Two ball bearings carry a robot's wrist at the end of its forearm. This part keeps their inner rings apart.

- Bearings: 6004, bore 20, inner ring 27 mm across at its face. The faces toward each other are 56 mm apart.
- Between them the forearm has a plain bore of 37 mm, which does not turn with the inner rings. Each end of it is a shoulder that stops an outer ring; the shoulders too are 56 mm apart.
- A 19.98 mm shaft with a 1 mm chamfer goes in last, from one side. By then the part is shut in and nobody can reach it to line it up.
- The wrist's cheeks squeeze inner rings and part together with up to 30 kN.
- The joint is closed and dry. 200 a year.

Once both bearings are in, the spacer lies loose in the dark, and the shaft has to find its way through. So it has a collar in the middle, 20 long and 36.4 across. In the 37 mm bore it can sag by only 0.3 mm. The spacer's own bore is 20.5, so its edge then sits well within the shaft's 1 mm chamfer, which lifts it into line. In service the spacer hangs on the shaft, 0.27 mm below the axis, so the collar runs clear by only 0.03 mm. Errors must not eat that: the collar is turned to 36.35 to 36.40 mm and the spacer's bore to 20.45 to 20.50, and the forearm's bore is 37.00 to 37.05. A collar out of centre would eat it too, so collar and bore are turned in one clamping, and the forearm's bore is cut in one clamping with the bearing seats.

The ends are 26 mm across, under the 27 of the inner rings, so they touch nothing that stands still. After the chamfers, each end face runs from 21.5 to 25 mm, or 128 mm². At 30 kN that is 235 MPa, which C45 bears, while mild steel would be at its yield.

The length of 56 has to match the forearm's shoulders, which hold the outer rings. If the spacer is the shorter, the cheeks pull the inner rings together and press through the balls, and a 6004 is rated for 5 kN at rest, not 30. At 30 kN the spacer itself shortens by 0.03 mm. So it is turned to 56.03 to 56.05 mm, for shoulders 55.98 to 56.00 apart, with both faces square to the bore. It is blackened against rust.

The part in CadQuery (millimetres):

```python
"""Wrist spacer."""

import cadquery as cq

LEAD = 0.5

FORE_HALF = 40
NOSE_BORE = 37
WRIST_BEARING = (20, 42, 12)

SPACER_LENGTH = 2 * (FORE_HALF - WRIST_BEARING[2])
SPACER_D, SPACER_COLLAR = 26, 20  # between the inner rings; its collar keeps it in line in the nose until the shaft is in

collar = (
    cq.Workplane("XY", origin=(0, 0, (SPACER_LENGTH - SPACER_COLLAR) / 2))
    .circle((NOSE_BORE - 0.6) / 2)
    .extrude(SPACER_COLLAR)
    .faces("|Z")
    .edges()
    .chamfer(LEAD)
)

spacer = (
    cq.Workplane("XY")
    .circle(SPACER_D / 2)
    .extrude(SPACER_LENGTH)
    .union(collar)
    .faces(">Z")
    .workplane()
    .hole(WRIST_BEARING[0] + 0.5)
    .faces("<Z or >Z")
    .edges()
    .chamfer(LEAD)
)

result = spacer
```
